- Job: connects the lift servo of a walking robot's leg to the hip.
- Datum: the lift axis, midway between the servo's two discs; x towards the hip.
- Discs: 28 mm across, 47 mm over their outer faces, each with eight M2.5 threads on a 22 mm circle. A 10 mm hub stands 2.5 mm proud of each.
- Only one disc drives, with up to 6 N m at stall. The other runs free.
- The servo turns ±90°. Its case and bracket stay within 22 mm of the axis on the hip side.
- The hip's flat face is at x = 35 mm. Four M2.5 screws come through it, 14 mm apart along the axis and 20 mm across it, with two 1.5 mm locating pins 16 mm apart along the axis.
- The part must go on with the servo already assembled.
- Dust and dry weather; 30 a year.

One arm has to take the full 6 N m, because the far disc is free. It passes the torque into the back of the U as twist, and that sets the thickness. In 2.5 mm sheet, 30 mm wide, the shear is 6,000/(0.316 × 30 × 2.5²) = 101 MPa, equivalent to 175 MPa in tension. 5052-H32 yields at 193 MPa; 2 mm sheet would not hold.

The blank is laser cut and bent twice, at an inside radius of 2.5 mm. The arms stand 47.2 mm apart, and the screws take up the 0.2 mm of play. They end 3.5 mm past the axis with an open mouth 10.6 mm wide, so the fork slides on over the hubs and covers half of each disc. Three screws at 11 mm radius hold each arm. They sit on one half of the circle, so the torque loads them about their own centre, 3.7 mm from the axis: the outer two carry 216 N each, the middle one 136 N.

The two slots in each arm leave 18 MPa of bending there. The back has 4.2 mm holes for clinch nuts, and its inner face lies 32.5 mm from the axis, clear of the turning servo.

The model, in OpenSCAD:

```openscad
// Lift fork.

$fn = 96;
eps = 0.01;

// Dynamixel MX-64
servo_circle = 22;
servo_span = 47;
servo_hub = 10;

screw_hole = 2.7;  // clearance hole of an M2.5 screw
POST_D = 4.2;
PIN_D = 1.5;
PIN_APART = 16;
LIFT_REACH = 35;
FORK_PLAY = 0.2;  // of the fork over the servo's discs; the screws take it up
LIFT_FORK_T = 2.5;
LIFT_FORK_W = 30;
FORK_TIP = 3.5;
FORK_BOLTS = [14, 20];
WEB_HOLE = 8;
FORK_SLOTS = [16.6, 23];
FORK_SLOT = [3.8, 15];
FORK_ANGLES = [-90, 0, 90];

span = servo_span + FORK_PLAY;
t = LIFT_FORK_T;

module rounded_rectangle(length, width, r) {
    offset(r = r)
        square([length - 2 * r, width - 2 * r], center = true);
}

// Outline of a fork's arms from above; it covers half of the horn.
module fork_arm(width, length) {
    r = FORK_TIP - 0.5;
    difference() {
        offset(r = r) offset(delta = -r)
            difference() {
                translate([-FORK_TIP, -width / 2])
                    square([length + FORK_TIP, width]);
                hull()
                    for (x = [-FORK_TIP, 0])
                        translate([x, 0])
                            circle(d = servo_hub + 0.6);
            }
        for (a = concat(FORK_ANGLES, [-45, 45]))
            rotate(a)
                translate([servo_circle / 2, 0])
                    circle(d = screw_hole);
    }
}

// The outline runs on past the back, so that only the tips are rounded.
module lift_arm() {
    difference() {
        fork_arm(LIFT_FORK_W, LIFT_REACH + 2 * FORK_TIP);
        for (x = FORK_SLOTS)
            translate([x, 0])
                rounded_rectangle(FORK_SLOT[0], FORK_SLOT[1], 1);
    }
}

// Side view of the bent sheet; the arms' outline cuts off its closed end at -x.
module channel_profile() {
    difference() {
        rounded_rectangle(2 * LIFT_REACH, span + 2 * t, 2 * t);
        rounded_rectangle(2 * (LIFT_REACH - t), span, t);
    }
}

// What is cut out of the back: the holes of the clinch nuts and pins, and an 8 mm hole in the middle.
module channel_holes() {
    circle(d = WEB_HOLE);
    for (x = [1, -1], y = [1, -1])
        translate([x * FORK_BOLTS[1] / 2, y * FORK_BOLTS[0] / 2])
            circle(d = POST_D);
    for (y = [1, -1])
        translate([0, y * PIN_APART / 2])
            circle(d = PIN_D);
}

difference() {
    intersection() {
        rotate([90, 0, 0])
            linear_extrude(LIFT_FORK_W + 2 * eps, center = true)
                channel_profile();
        linear_extrude(span + 2 * t + 2 * eps, center = true)
            lift_arm();
    }
    translate([LIFT_REACH - 2 * t, 0, 0])
        rotate([90, 0, 90])
            linear_extrude(2 * t + eps)
                channel_holes();
}
```
